We need the clockwise propeller (seen from above) for a rescue drone that flies over the sea.

- Thrust: 14.2 N in steady hover, within the motor's 0.275 Nm rated torque. Peak torque is 0.44 Nm, top speed 9,900 rpm.
- Diameter at most 330 mm.
- It sits on a cup-shaped adapter, 27.5 mm outside and 24.5 mm inside. Three notches in the rim, 120 degrees apart, are 6 mm wide and 3 mm deep, and drive it. Propellers of the other hand have a different number of drives.
- A 5.94 mm shaft centres it and ends 9 mm above the adapter's rim. A cover with a 14 mm neck and a recess 2 mm deep for the shaft's end clamps it from above.
- Spray must drain from it into the adapter.
- Crews change it; 2,000 a year.

At 2,000 a year a moulded propeller pays for its tool, and glass-filled nylon gives stiff blades in one piece with the hub. I choose 12 inches, 305 mm: 14.2 N then takes an ideal 127 W. The blades are widest, 32 mm, at 55 to 70 mm from the axis, and thin from about 4 mm at the root to 1.2 mm at the tip. At 110 mm they stand at 10 degrees, a pitch of 4.8 inches. Whether hover stays within 0.275 Nm has to be shown on a thrust stand.

The hub is 8 mm high, so the shaft stands 1 mm proud and the cover clamps the hub, not the shaft. A solid hub would sink and warp as it cools. I core it from above to a 2.2 mm floor, leaving a centre boss and six ribs, and drill a 2 mm drain in each pocket.

Three dogs, 5.75 mm wide, drop into the notches; at 0.44 Nm each carries about 11 N. The bore is reamed to 6 mm.

CAD program (build123d, mm):

```python
"""Propeller CW."""

import math
from functools import cache
from build123d import *

QUARTERS = (0, 90, 180, 270)
DRAFT, CORE_DRAFT = 1.5, 0.7
ADAPTER_BORE = 24.5
DRAIN_D = 2
DOG_W, DOG_H = 6, 3
DOGS_CW = 3
SHAFT_D = 6
HUB_L, HUB_W, HUB_H, BLADE_Z = 54, 42, 8, 5  # a lens that is drawn out along the blades, and is widest at their height
BLADE_EDGE = 0.8
HUB_BOWL = ((0, 31, 29), (1.7, 43, 36), (BLADE_Z - BLADE_EDGE / 2, HUB_L, HUB_W))  # height, length, width
HUB_CROWN = ((BLADE_Z + BLADE_EDGE / 2, HUB_L, HUB_W), (7, 44, 38), (HUB_H, 35, 34))
HUB_BOSS_D, HUB_FLOOR, HUB_RIB_W, HUB_CORE_D, HUB_DRAIN_R = 11, 2.2, 1.6, 5.4, 10
HUB_POCKET = ((HUB_FLOOR, 31, 28), (4, 43, 32), (HUB_H + 1, 44, 33))  # cored from above, between six ribs
BLADE_ROWS = (
    (17.5, 10, -10, 0, 0, 0, 4),
    (24, 9.5, -9.5, 0.2, 1.2, 0, 4.2),
    (32, 11, -12, 1.8, 10, 0.4, 3.9),
    (42, 13, -16, 2.9, 14, 0.8, 3.4),
    (55, 14, -18, 3.2, 14, 1.1, 2.9),
    (70, 14, -18, 3.4, 13, 1.2, 2.5),
    (90, 13, -17, 3.5, 11.5, 1.2, 2.1),
    (110, 11.5, -15, 3.5, 10, 1, 1.8),
    (130, 9, -12.5, 3.5, 8.5, 0.8, 1.5),
    (144, 6.5, -10, 3.4, 7.5, 0.6, 1.3),
    (152.5, 2.5, -7.5, 3, 7, 0.3, 1.2),
)
HANGING = (Align.CENTER, Align.CENTER, Align.MAX)


def half_section(corners):
    """The half section of a round piece from (radius, z) corners; a third number rounds that corner."""
    with BuildSketch(Plane.XZ) as section:
        with BuildLine():
            Polyline(*[corner[:2] for corner in corners], close=True)
        make_face()
        for radius, z, *rounding in corners:
            if rounding:
                fillet(section.vertices().sort_by_distance((radius, z, 0))[0], rounding[0])
    return section.sketch


def turned(corners):
    with BuildPart() as piece:
        revolve(half_section(corners), axis=Axis.Z)
    return piece.part


def rounded(z, width, length, corner, grow=0):
    with BuildSketch(Plane.XY.offset(z)) as outline:
        RectangleRounded(width + 2 * grow, length + 2 * grow, corner + grow)
    return outline.sketch


def drafted(size, tip_z, root_z, grow=0, draft=DRAFT):
    """A rounded block that has its size at its tip, and widens toward its root."""
    spread = abs(root_z - tip_z) * math.tan(math.radians(draft))
    with BuildPart() as block:
        loft([rounded(root_z, *size, grow + spread), rounded(tip_z, *size, grow)], ruled=True)
    return block.part


def post(diameter, tip_z, root_z, draft=DRAFT):
    """A round boss or core pin that has its diameter at its tip, and widens toward its root."""
    root = diameter / 2 + abs(root_z - tip_z) * math.tan(math.radians(draft))
    return turned([(0, tip_z), (diameter / 2, tip_z), (root, root_z), (0, root_z)])


def round_about(places, angles=QUARTERS):
    """Each place in plan, turned about the z axis by each angle."""
    return [tuple(Vector(place).rotate(Axis.Z, angle))[:2] for angle in angles for place in places]


def blade_chord(row):
    """The leading and the trailing edge of a counter-clockwise blade along +x."""
    radius, lead, trail, rise, pitch, *_ = row
    top = BLADE_Z + rise
    return Vector(radius, lead, top), Vector(radius, trail, top - (lead - trail) * math.tan(math.radians(pitch)))


def blade_line(row, side, share):
    """From the leading to the trailing edge: the camber line, with a share of the thickness laid to one side of it."""
    (lead, trail), (camber, thickness) = blade_chord(row), row[-2:]
    spots = ((0, 0, 0), (0.03, 0.3, 1.6), (0.5, 2.1, 1.05), (1, 0, 0))
    return Edge.make_bezier(*[lead + (trail - lead) * along + Vector(0, 0, arch * camber + side * BLADE_EDGE / 2 + share * (thickness - BLADE_EDGE) * swell) for along, arch, swell in spots])


def blade_section(row):
    back, face = blade_line(row, 1, 0.7), blade_line(row, -1, -0.3)
    return Face(Wire([back, Edge.make_line(back @ 1, face @ 1), face, Edge.make_line(face @ 0, back @ 0)]))


HUB_DRAINS = round_about([(HUB_DRAIN_R, 0)], range(30, 360, 60))


def hub_section(z, length, width):
    with BuildSketch(Plane.XY.offset(z)) as section:
        Ellipse(length / 2, width / 2)
    return section.sketch


@cache
def propeller_moulding(dogs):
    with BuildPart() as blade:
        loft([blade_section(row) for row in BLADE_ROWS])
    with BuildPart() as pockets:
        loft([hub_section(*row) for row in HUB_POCKET], ruled=True)
        add(post(HUB_BOSS_D, HUB_H + 1, HUB_FLOOR), mode=Mode.SUBTRACT)
        with PolarLocations(0, 3):
            add(drafted((HUB_L, HUB_RIB_W, 0.5), HUB_H + 1, HUB_FLOOR, draft=1), mode=Mode.SUBTRACT)
    with BuildPart() as propeller:
        for rows in (HUB_BOWL, (HUB_BOWL[-1], HUB_CROWN[0]), HUB_CROWN):
            loft([hub_section(*row) for row in rows])
        add(post(HUB_CORE_D, 0, HUB_H, CORE_DRAFT), mode=Mode.SUBTRACT)
        with PolarLocations(0, 2):
            add(blade.part)
        add(pockets.part, mode=Mode.SUBTRACT)
        # The dogs take the torque from the adapter's notches
        with PolarLocations(ADAPTER_BORE / 2, dogs):
            Box(2.6, DOG_W - 0.25, DOG_H - 0.3, align=HANGING)
    return propeller.part


def drilled_propeller(dogs):
    with BuildPart() as propeller:
        add(propeller_moulding(dogs))
        Hole(SHAFT_D / 2, depth=HUB_H)
        with Locations(*HUB_DRAINS):
            Hole(DRAIN_D / 2, depth=HUB_FLOOR + 1)
    return propeller.part


with BuildPart() as propeller:
    add(drilled_propeller(DOGS_CW))
    mirror(about=Plane.XZ, mode=Mode.REPLACE)

result = propeller.part
```
